Design the fixed half of a drone's outrunner motor. Heights count from its mounting face.

It carries a bonded stator: bore 28.05 mm, 70 mm outside, stack from 10 to 25 mm, with windings down to 7.5 mm. Two 6901 bearings (12 × 24 × 6) sit at 3 to 9 mm and 21 to 27 mm. A wave spring needs 0.8 mm under the upper one and pushes with 30 N. The shaft lifts the lower bearing with 82 N. Motor torque peaks at 3 N m.

Four M4 screws come from below on a 35 mm circle, the first 45° from the direction of the hub, and reach 6.5 mm in. The spinning magnet ring, 75 mm inside and 78 outside, ends at 7 mm. Three 2.5 mm phase leads leave on the side toward the hub.

The motor runs open in spray and rain, so air must pass and water must drain. 1,200 a year.

The bearings and the stator must share one axis, so the part is turned from 6061-T6 bar in two chuckings; vents and threads follow from below.

A 28 mm boss carries the stator outside and the bearings inside, with 2 mm of wall between. A 30 mm shoulder sets the stack at 10 mm. The lower bearing enters from below and stops on a shoulder at 9 mm, so lift presses it home. Its seat is 23.99 mm, a tight fit. The upper seat is 24.02 mm, so that ring can slide on its spring, and is cut 0.8 mm deeper.

The disc is 74 mm across and 6.5 mm thick, 0.5 mm below the magnet ring's end. That gives the M4 threads their full 6.5 mm. Outside a 46 mm foot its underside tapers to save mass.

Five curved vents, 10 mm wide, lie just outside the foot for air and drainage. An open 12 mm slot takes the place of a sixth and lets the phase leads out.

The part in CadQuery (millimetres):

```python
"""Motor base."""

import math
import cadquery as cq

MOTOR_PCD = 35
LEAD_NOTCH = (12, 5)
BASE_D = 74
BASE_T = 6.5
BASE_FOOT_D = 46
BOSS_D, BOSS_Z, BOSS_BORE = 28, 27, 21
BEARING_D = 24
BEARING_W = 6
BEARING_ZS = (3, BOSS_Z - BEARING_W)
BEARING_SEATS = (BEARING_D - 0.01, BEARING_D + 0.02)
PRELOAD_GAP = 0.8
STACK_Z = 10
BASE_VENT_R, BASE_VENT_D, BASE_VENT_ARC, BASE_VENT_ANGLES = 28.5, 10, 24, (0, 60, 120, 240, 300)


def polar(radius, degrees):
    return radius * math.cos(math.radians(degrees)), radius * math.sin(math.radians(degrees))


MOTOR_SCREWS = [polar(MOTOR_PCD / 2, 45 + 90 * k) for k in range(4)]


def turned(profile):
    """A solid of revolution about z from (radius, z) corners."""
    return cq.Workplane("XZ").polyline(profile).close().revolve(360, (0, 0, 0), (0, 1, 0))


def vent_slots(radius, width, arc, angles):
    inner, outer = radius - width / 2, radius + width / 2
    slots = cq.Workplane("XY")
    for angle in angles:
        start, end = angle - arc / 2, angle + arc / 2
        (sx, sy), (ex, ey) = polar(radius, start), polar(radius, end)
        (sdx, sdy), (edx, edy) = polar(width / 2, start - 90), polar(width / 2, end + 90)
        slots = (
            slots.moveTo(*polar(inner, start))
            .threePointArc(polar(inner, angle), polar(inner, end))
            .threePointArc((ex + edx, ey + edy), polar(outer, end))
            .threePointArc(polar(outer, angle), polar(outer, start))
            .threePointArc((sx + sdx, sy + sdy), polar(inner, start))
            .close()
        )
    return slots


LOWER_SEAT_Z, UPPER_SEAT_Z = BEARING_ZS[0] + BEARING_W, BEARING_ZS[1] - PRELOAD_GAP
BASE_BELOW = [(BASE_FOOT_D / 2, 0), (BASE_D / 2, BASE_T - 2.5)]
BASE_ABOVE = [(BOSS_D / 2 - 0.5, BOSS_Z), (BOSS_D / 2, BOSS_Z - 0.5), (BOSS_D / 2, STACK_Z), (BOSS_D / 2 + 1, STACK_Z), (BOSS_D / 2 + 1, BASE_T), (BASE_D / 2, BASE_T)]
BASE_LOWER_BORE = [(BEARING_SEATS[0] / 2 + 0.5, 0), (BEARING_SEATS[0] / 2, 0.5), (BEARING_SEATS[0] / 2, LOWER_SEAT_Z), (BOSS_BORE / 2, LOWER_SEAT_Z)]
BASE_UPPER_BORE = [(BEARING_SEATS[1] / 2 + 0.3, BOSS_Z), (BEARING_SEATS[1] / 2, BOSS_Z - 0.3), (BEARING_SEATS[1] / 2, UPPER_SEAT_Z), (BOSS_BORE / 2, UPPER_SEAT_Z)]

screw_holes = cq.Workplane("XY").pushPoints(MOTOR_SCREWS).circle(4 / 2).extrude(BASE_T)
vents = vent_slots(BASE_VENT_R, BASE_VENT_D, BASE_VENT_ARC, BASE_VENT_ANGLES).extrude(BASE_T)
lead_notch = (  # for the phase leads
    cq.Workplane("XY")
    .center(-BASE_D / 2, 0)
    .slot2D(BASE_D - 2 * BASE_VENT_R + LEAD_NOTCH[0], LEAD_NOTCH[0])
    .extrude(BASE_T)
)

result = (
    turned(BASE_BELOW + BASE_ABOVE[::-1] + BASE_UPPER_BORE + BASE_LOWER_BORE[::-1])
    .cut(screw_holes)
    .cut(vents)
    .cut(lead_notch)
)
```
